Covers a toothed belt on the side of a robot's forearm. Origin on the large pulley's axis, x toward the hand, height from the cover's own gasket face.
- Seat: a flat aluminium cheek, x -360 to 144, 224 mm high, corners R85 behind and R76 in front, with a gasket on it.
- Threads: M5 at x -258, -148, -38 and 72, each 97 mm above and below the axis, and at x -345 and 129 on the axis.
- Inside: large pulley 100 mm across; small one 43 mm across at x -289. Their end screws reach 34 mm high.
- It stands out furthest on its side of the forearm, and gets bumped against pallets and racks.
- Keep belt dust in and cement dust out.
- Taken off for every belt change. 200 a year.

Bumps rule out thin sheet, and 200 a year won't pay for a moulding tool of this size. The cover is a sand casting in A356, and the only large cut is facing its rim.

It follows the cheek's outline, 504 x 224 mm, and is 45 mm high. With a 6 mm roof the inside is 39 mm deep, 5 mm clear of the pulleys' end screws. Above a low upright edge the sides slope in by about 34 mm. A rack then glances off, and the pattern leaves the sand easily.

The rim is 24 mm wide, enough for the gasket and for the ten M5 screws. Their heads sit in 10 mm bores sunk to 12 mm above the gasket face, so no head sticks out to be sheared off. The screws are 110 mm apart along the straights, with one at each end. A threaded M8 hole goes through the roof near the small pulley. An M8 x 6 set screw with thread sealant closes it, or dust would pass both ways.

CAD program (CadQuery, mm):

```python
"""Side cover. The large pulley's axis stands at x = 1880, y = 0 here; z is the height from the gasket face."""

import cadquery as cq

STOCK_AL = 3
BREAK = 0.5
CLEAR = 5.5  # M5 screws
COVER_H, COVER_WALL, COVER_LAND, COVER_PORT = 45, 6, 12, 8

REAR, FRONT, HALF = 1520, 2024, 112
RADII = (85, 76)
RIM, SLOPE = 24, 34
SCREWS = [*((x, y) for x in (1622, 1732, 1842, 1952) for y in (-97, 97)), (1535, 0), (2009, 0)]
PORT = 1587


def cover_outline(z, inset):
    rear, front, high = REAR + inset, FRONT - inset, HALF - inset
    a, b = (r - inset for r in RADII)
    return (
        cq.Workplane("XY", origin=(0, 0, z))
        .moveTo(rear + a, -high)
        .lineTo(front - b, -high)
        .tangentArcPoint((front, b - high), relative=False)
        .lineTo(front, high - b)
        .tangentArcPoint((front - b, high), relative=False)
        .lineTo(rear + a, high)
        .tangentArcPoint((rear, high - a), relative=False)
        .lineTo(rear, a - high)
        .tangentArcPoint((rear + a, -high), relative=False)
        .close()
        .val()
    )


def lofted(*sections):
    """A straight-sided loft through (z, inset) sections."""
    return cq.Workplane(obj=cq.Solid.makeLoft([cover_outline(z, inset) for z, inset in sections], True))


outside = (
    lofted((0, 0.125), (9, 0.5), (COVER_H, SLOPE))
    .faces(">Z").edges().fillet(6)
    .faces("<Z").edges().chamfer(BREAK)
)

room = (
    lofted((-STOCK_AL, RIM), (COVER_H - COVER_WALL, SLOPE + 4))
    .faces(">Z").edges().fillet(4)
)

cover = (
    outside.cut(room)
    .copyWorkplane(cq.Workplane("XY", origin=(0, 0, COVER_LAND + 30)))
    .pushPoints(SCREWS)
    .cboreHole(CLEAR, 10, 30, COVER_LAND + 30)
    .copyWorkplane(cq.Workplane("XY", origin=(0, 0, COVER_H)))
    .pushPoints([(PORT, 0)])
    .hole(COVER_PORT)
)

result = cover
```
